The outer sleeve of an SC plug is what the fingers hold: pushed, it seats the plug; pulled, it frees the adapter's two hooks first. It is to be 25 mm long and enter an adapter gauged for 8.95 x 7.35 mm, with a key 1.7 mm wide and 0.85 mm high starting 4.8 mm from its front. It slides on an inner housing of 6.2 x 5.4 mm, with corners chamfered 0.9 mm on the key side and 0.4 mm opposite, from 0.5 to 2.5 mm behind the housing's nose. From that nose, the housing has side ridges at 4.8 to 5.7 mm, 7.2 mm across, and ramped barbs at 8.9 to 10.3 mm, 7.4 mm across, all 3.0 mm wide. The hooks sit behind the ridges. The housing is pushed in from the rear. Damp air; 400,000 a year.

An adapter gauges this sleeve in damp air, and it must spring over the barbs once, so it is moulded in acetal, which hardly swells.

The passage is 6.4 x 5.6 mm at its tightest, 0.2 mm over the housing, and drafted both ways for two end cores. Its unequal corners fit one way up.

Side windows run from 2.3 to 9.8 mm. With the sleeve forward, their rear edges meet the barbs at 10.3 mm and push the housing. Drawn back 2 mm, their front edges meet the ridges at 4.8 mm and pull it out.

Beside each window, ramps rise to 4.15 mm from the axis. They lift the hooks past the 3.6 mm ridges before that pull begins.

A channel behind the windows narrows from 7.7 to 6.7 mm, so ridges and barbs spread the sleeve gradually. A waist 0.3 mm deep a side and six low ribs give the fingers hold.

The part in CadQuery (millimetres):

```python
"""SC grip."""

from math import radians, sqrt, tan
import cadquery as cq

DRAFT = 0.5
TAPER = 2 * tan(radians(DRAFT))  # what a drafted bore gains in diameter a millimetre
PLAY = 0.2  # between mouldings that slide, and the radius of the windows' corners
SC_RIDGE = 4.8
SC_RIDGE_W = 7.2
GRIP_W, GRIP_H, GRIP_L = 8.95, 7.35, 25
KEY_W, KEY_H, KEY_FROM, KEY_TO = 1.7, 0.85, 4.8, 9.8
SC_FRAME_W = 6.2
SC_FRAME_H = 5.4
SC_CORNERS = (0.9, 0.4)  # key side and far side: the grip fits one way only
GRIP_FORWARD, GRIP_STROKE = 0.5, 2
WINDOW_W, WINDOW_FROM, WINDOW_TO = 3.4, SC_RIDGE - GRIP_STROKE - GRIP_FORWARD, 9.8
RAMP_W, RAMP_TOP, RAMP_FOOT, RAMP_TO, RAMP_HIGH, GRIP_LEAD_IN = 5.4, 3.7, 5.5, 7.5, 4.15, 0.7
WAIST_FROM, WAIST_TO, WAIST_DEEP = 13, 22.3, 0.3
RIBS, RIB_FROM, RIB_PITCH, RIB_W, RIB_H = 6, 15.8, 1, 0.45, 0.1
GRIP_THROAT_W = 6.7
GRIP_MOUTH_W = 7.7
GRIP_MOUTH_L = 0.6


def both_sides(corners, width):
    """A prism of corners (x, z), width across y, on the +x and the -x side."""
    prism = cq.Workplane("XZ", origin=(0, width / 2, 0)).polyline(corners).close().extrude(width)
    return prism.mirror("YZ", union=True)


def windows(width, start, end):
    """Cuts through both side walls, with round corners."""
    opening = cq.Workplane("XY").box(2 * GRIP_W, width, end - start).edges("|X").fillet(PLAY)
    return opening.translate((0, 0, (start + end) / 2))


def sc_section(play=0, grow=0):
    """Corners of the frame's section, with every side moved out by grow."""
    x, y = (SC_FRAME_W + play) / 2 + grow, (SC_FRAME_H + play) / 2 + grow
    key, far = (size + grow * (2 - sqrt(2)) for size in SC_CORNERS)
    return [(x, far - y), (x, y - key), (x - key, y), (key - x, y),
            (-x, y - key), (-x, far - y), (far - x, -y), (x - far, -y)]


def grip_cores():
    rear_l = GRIP_L - WINDOW_TO
    front = (
        cq.Workplane("XY")
        .polyline(sc_section(PLAY, WINDOW_TO * TAPER / 2)).close()
        .workplane(offset=WINDOW_TO)
        .polyline(sc_section(PLAY)).close()
        .loft(ruled=True)
    )
    rear = (
        cq.Workplane("XY", origin=(0, 0, WINDOW_TO))
        .polyline(sc_section(PLAY)).close()
        .workplane(offset=rear_l)
        .polyline(sc_section(PLAY, rear_l * TAPER / 2)).close()
        .loft(ruled=True)
    )
    lead_in = (
        cq.Workplane("XY", origin=(0, 0, WINDOW_TO))
        .rect(GRIP_THROAT_W, WINDOW_W - PLAY)
        .workplane(offset=rear_l - GRIP_MOUTH_L)
        .rect(SC_RIDGE_W, WINDOW_W + PLAY)
        .workplane(offset=GRIP_MOUTH_L)
        .rect(GRIP_MOUTH_W, WINDOW_W + 2 * PLAY)
        .loft(ruled=True)
    )  # lead-in for the frame's ridges and barbs
    return front, rear.union(lead_in)


(front, rear), side, face = grip_cores(), GRIP_W / 2, GRIP_H / 2
waist, edge = side - WAIST_DEEP, face - side * TAPER / 2

# drafted from the parting line
grip = (
    cq.Workplane("XY")
    .polyline([(0, face), (-side, edge), (-side, -edge), (0, -face), (side, -edge), (side, edge)])
    .close()
    .extrude(GRIP_L)
    .edges("|Z").edges("<X or >X").fillet(0.4)
)
grip = grip.cut(both_sides([(side - GRIP_LEAD_IN, 0), (side, 0), (side, 1)], GRIP_H))
grip = grip.cut(both_sides([(side, WAIST_FROM), (waist, WAIST_FROM + 1.5), (waist, WAIST_TO - 0.8), (side, WAIST_TO)], GRIP_H))

# the corners under the fingers are rounder
fingers = cq.Workplane("XY", origin=(0, 0, WAIST_FROM + 1))
rounded = fingers.rect(GRIP_W + 0.1, GRIP_H + 0.1).extrude(GRIP_L).edges("|Z").fillet(1.4)
grip = grip.cut(fingers.rect(GRIP_W + 1, GRIP_H + 1).extrude(GRIP_L).cut(rounded))

# key, with a round nose
key = (
    cq.Workplane("XZ", origin=(0, face + KEY_H, 0))
    .moveTo(-KEY_W / 2, KEY_TO)
    .lineTo(-KEY_W / 2, KEY_FROM + KEY_W / 2)
    .threePointArc((0, KEY_FROM), (KEY_W / 2, KEY_FROM + KEY_W / 2))
    .lineTo(KEY_W / 2, KEY_TO)
    .close()
    .extrude(KEY_H + 0.1)
)
grip = grip.union(key)

# finger ribs on all four sides
ribs = cq.Workplane("XY").pushPoints([(0, 0, RIB_FROM + k * RIB_PITCH) for k in range(RIBS)])
grip = grip.union(ribs.box(2 * (waist + RIB_H), RAMP_W, RIB_W, combine=False))
grip = grip.union(ribs.box(SC_FRAME_W, GRIP_H + 2 * RIB_H, RIB_W, combine=False))

grip = grip.cut(both_sides(
    [(side, WAIST_TO + 0.3), (side - RIB_H, WAIST_TO + 0.3), (side - RIB_H, GRIP_L - 0.7), (side, GRIP_L - 0.7)],
    RAMP_W - 1))  # thumb panels
grip = grip.cut(both_sides(
    [(side, 0), (RAMP_HIGH, 0), (RAMP_HIGH, RAMP_TOP), (SC_FRAME_W / 2, RAMP_FOOT), (SC_FRAME_W / 2, RAMP_TO), (side, RAMP_TO)],
    RAMP_W))  # ramps that lift the adapter's hooks
grip = grip.cut(windows(WINDOW_W, WINDOW_FROM, WINDOW_TO))
grip = grip.cut(front).cut(rear)

result = grip
```
